- Job: closes the front or the rear of a floor-standing machine base and ties its two side rails together.
- Side rails: 75 mm wide and 130 mm high, tops 185 mm above the floor, inner faces 1,250 mm apart.
- Two fore-and-aft rails of the same section butt against its inner face, 320 mm apart and centred.
- At the rear, a seat plate fills that 320 mm gap, with its top 95 mm above the floor. A hydraulic cylinder presses down through it with up to 40 kN.
- The feet stand at the corners, 655 mm either side of the middle. Their pads lie under the rails, with their tops 55 mm above the floor, and reach 85 mm in from each end of this one.
- Indoors, with foam dust and release agent. The base is never taken apart.
- 24 a year.

The worst case is the rear rail, with 40 kN spread over the middle 320 mm between feet 1,310 mm apart. If it carried all of that alone, the moment would be 20 kN × (655 − 80) mm = 11.5 kN·m.

I use the same 75 × 130 section as its neighbours, in S355 tube with a 10 mm wall. Its section modulus is about 108,000 mm³, so the stress is 106 MPa. Equal sections also put all tops and bottoms level, which gives plain butt joints and a flat bearing for the foot pads.

The piece is sawn square to 1,250 mm and welded in. Both ends are then shut by the side rails, so a 4 mm hole in the underside, 110 mm from one end, lets hot air out while they are welded on. At 60 mm it would lie 25 mm inside a foot pad's edge, and the rail would have no open vent while the pads are welded. At 110 mm it is 25 mm clear of the pad and stays open. One piece serves front and rear.

The part in CadQuery (millimetres):

```python
"""End rail, along z with y up. The origin is the rail's middle, 120 mm above the floor."""

import cadquery as cq

VENT_D, VENT_IN = 4, 110  # lets the air out of a tube that is welded shut; clear of the foot pad, which reaches 85 in
TUBE_WALL, TUBE_R = 10, 14
BASE_W = 1400
RAIL_W = 75
RAIL_H = 130


def tube(w, h, length, wall=TUBE_WALL, r=TUBE_R):
    bore = cq.Workplane("XY").box(w - 2 * wall, h - 2 * wall, length).edges("|Z").fillet(r - wall)
    return cq.Workplane("XY").box(w, h, length).edges("|Z").fillet(r).cut(bore)


length = BASE_W - 2 * RAIL_W

vent = (
    cq.Workplane("XZ", origin=(0, -RAIL_H / 2, VENT_IN - length / 2))
    .circle(VENT_D / 2)
    .extrude(-TUBE_WALL)
)

result = tube(RAIL_W, RAIL_H, length).cut(vent)
```
